- Blocks a sliding latch when a key lock is turned to "locked"; swings clear in a quarter turn.
- Datum: the lock's axis.
- Drive: square spindle 4.0 mm across flats, corners turned to 5.3 mm. An 8 mm toothed washer and M4 nut clamp the cam against a stop washer.
- Latch shoulder: 11 mm wide, reaching 7.5 mm to the left of the axis and 3.5 mm to the right, seen from the front; its top is 11.4 mm below the axis when latched. When unlocked the latch rises 5 mm.
- Locked, the shoulder may rise 0.5 mm at most under a 50 N upward push, and the push must not try to turn the lock.
- The shoulder is 4.6 mm deep along the axis, and the cam must stay over it. The stop washer's face, where the cam sits, is 2.6 mm behind the shoulder's front edge.
- Dry indoor air.
- Yearly need: 100,000.

To keep torque off the lock, the push has to pass through its axis. So the cam points straight down when locked and meets the shoulder with its tip, a round end of 11.2 mm radius. That leaves 0.2 mm to the shoulder, enough to swing past it, and the play in the drive hole adds about 0.1 mm. At 1.5 mm thick, the cam ends 0.5 mm short of the shoulder's back edge.

The 50 N only squeezes the arm: 50 / (6 × 1.5) = 6 MPa. Strip steel, DC01 at 1.5 mm, is plenty, and a pierced and blanked part is the cheapest at this number. It is tumbled and zinc plated.

The arm is 6 mm wide. Turned sideways, it reaches only 3 mm below the axis, and the 10 mm hub reaches 5 mm. The raised latch stops 6.4 mm below, so both clear it. The hub leaves over 2 mm of metal round the square hole, more than the strip's thickness, and the nut's washer sits fully on it.

The part in CadQuery (millimetres):

```python
"""Lock cam. Locked, it points down (-Y) at the latch's shoulder, so an upward push on the latch puts no torque on the lock."""

import cadquery as cq

SPINDLE_D = 5.3
SPINDLE_FLATS = 4
CAM_R, CAM_W, CAM_HUB_D, CAM_T = 11.2, 6, 10, 1.5


def spindle_view(grow=0):
    """The lock's square drive."""
    square = cq.Workplane("XY").rect(SPINDLE_FLATS + grow, SPINDLE_FLATS + grow).extrude(CAM_T)
    return square.intersect(cq.Workplane("XY").circle((SPINDLE_D + grow) / 2).extrude(CAM_T))


cam = (
    cq.Workplane("XY")
    .center(0, -CAM_R)
    .rect(CAM_W, 2 * CAM_R)
    .extrude(CAM_T)
    .intersect(cq.Workplane("XY").circle(CAM_R).extrude(CAM_T))
    .union(cq.Workplane("XY").circle(CAM_HUB_D / 2).extrude(CAM_T))
    .edges("|Z")
    .filter(lambda e: e.Center().y < -1)
    .fillet(1)
    .cut(spindle_view(0.2))
)

result = cam
```
